- Two of these hold the front of a removable work fixture on a sliding plate. The fixture's rear sits on dowels, and operators change it from the front.
- Datum: the plate's front corner, top face; distances run inward and rearward.
- The plate has clearance holes for M4 at 8 and 38 mm inward, 9 mm rearward, with heads sunk below.
- The fixture is 18 mm thick. Its step faces the block 18 mm rearward and has an M5 thread, 15 deep, at 23 mm inward and 9 mm up.
- The fixture's side wall begins 50 mm inward.
- If the work jams, the slide can push with 650 N, half on each block.
- 80 a year; indoors.

The block has to stay on the plate while the fixture comes off, so it gets two sets of screws at right angles. It is milled from 6061-T6 and anodised: 46 mm wide, 18 mm deep and 20 mm high. It fills the step and leaves 4 mm to the fixture's side wall.

Two M4 threads in its underside, 11 mm deep, take the screws from below. If they alone held a jam, 325 N over two cores of 7.7 mm² would be 21 MPa in shear.

One hole runs from front to rear, 9 mm up, for the M5 screw that holds the fixture. Its counterbore is 5.5 mm deep, so the head doesn't stand out toward the operator. An M5 x 25 screw then has 12.5 mm of thread in the fixture. Undoing one screw at each corner frees it.

CAD program (OpenSCAD, mm):

```openscad
/* Corner block. Its origin is the middle of its underside, 23 mm inward and 9 mm rearward of the plate's front corner; y points to the rear. */

$fn = 96;

SIDES = [-1, 1];
PITCH = 0.7;  // M4
CORE = 3.3;   // M4
CLEAR = 5.5;  // M5
SINK = 10;    // M5
FIXTURE_T = 18;
CORNER_W = 46;
CORNER_D = 18;
CORNER_H = 20;
CORNER_SCREW_X = 15;
EPS = 0.01;

// A hole from z = 0 down.
module drilled(d, depth) {
    translate([0, 0, -depth]) cylinder(d = d, h = depth + EPS);
}

// Blind threads, with the tap drill three pitches deeper.
module tapped(m, depth) {
    drilled(m, depth);
    drilled(CORE, depth + 3 * PITCH);
}

module counterbored(m, through) {
    drilled(CLEAR, through + EPS);
    drilled(SINK, m + 0.5);
}

difference() {
    translate([-CORNER_W / 2, -CORNER_D / 2, 0])
        cube([CORNER_W, CORNER_D, CORNER_H]);

    translate([0, -CORNER_D / 2, FIXTURE_T / 2])
        rotate([90, 0, 0])
            counterbored(5, CORNER_D);

    for (s = SIDES)
        translate([s * CORNER_SCREW_X, 0, 0])
            rotate([180, 0, 0])
                tapped(4, 11);
}
```
